A foam hull is glued under a metal deck. On each short side we want a tie between the two, so that the hull stays on if that glue lets go in flight.

Heights are from the deck's upper face, distances from the hull's vertical side. The deck's edge lies 4 mm inboard of that side. The deck has two M4 threads 21 mm inboard, 80 mm apart. The upper foam slab's side runs from 21.5 to 71.5 mm below the deck's face; it is bare enough to bond to but takes no screws.

Count on hull, fittings and one flooded cell, 2.4 kg together, at 2 g: about 25 N on each tie. It lives in and out of fresh water. We need four a year.

Twenty-five newtons is little, so the tie can be thin sheet, and a single bend gives it both faces it needs. I take 1.5 mm 5052, which bends well and resists water, laser-cut it and anodise it black.

The foot lies 26 mm inboard on the deck, with two 4.5 mm holes for the M4 screws. The other leg hangs 62 mm down the hull's side. It starts to touch foam 21.5 mm down, so 40.5 mm of it is bonded, all on the upper slab.

At 110 mm wide it carries the 80 mm screw pitch with 15 mm beyond each hole's centre, and gives 110 × 40.5 = 4,455 mm² of bond. The 25 N is then under 0.01 MPa in shear, which suits foam better than any point fixing. The inside bend radius equals the sheet's thickness, and the deck's edge stops short of it.

The part in CadQuery (millimetres):

```python
"""Hull stay. Lies on the deck's edge and hangs down the hull's side, which is at y = 0."""

import cadquery as cq

CORNERS = ((1, 1), (1, -1), (-1, -1), (-1, 1))


def four(x, y):
    return [(sx * x, sy * y) for sx, sy in CORNERS]


CLEAR = {2.2: 2.5, 2.9: 3.2, 3: 3.4, 4: 4.5, 4.2: 4.5, 5: 5.5, 6: 6.6, 10: 10.2, 12: 12.3}
HULL_W = 680
STAY_W, STAY_T, STAY_FOOT, STAY_DROP, STAY_R = 110, 1.5, 26, 62, 1.5
STAY_SCREWS = four(40, 319)

STAY_HOLES = [(x, y - HULL_W / 2) for x, y in STAY_SCREWS if y > 0]

section = [(-STAY_FOOT, 0), (0, 0), (0, -STAY_DROP), (STAY_T, -STAY_DROP), (STAY_T, STAY_T), (-STAY_FOOT, STAY_T)]
stay = (
    cq.Workplane("YZ")
    .polyline(section)
    .close()
    .extrude(STAY_W / 2, both=True)
    .edges(cq.selectors.NearestToPointSelector((0, 0, 0)))
    .fillet(STAY_R)
    .edges(cq.selectors.NearestToPointSelector((0, STAY_T, STAY_T)))
    .fillet(STAY_R + STAY_T)
)
holes = cq.Workplane("XY").pushPoints(STAY_HOLES).circle(CLEAR[4] / 2).extrude(STAY_T)

result = stay.cut(holes)
```
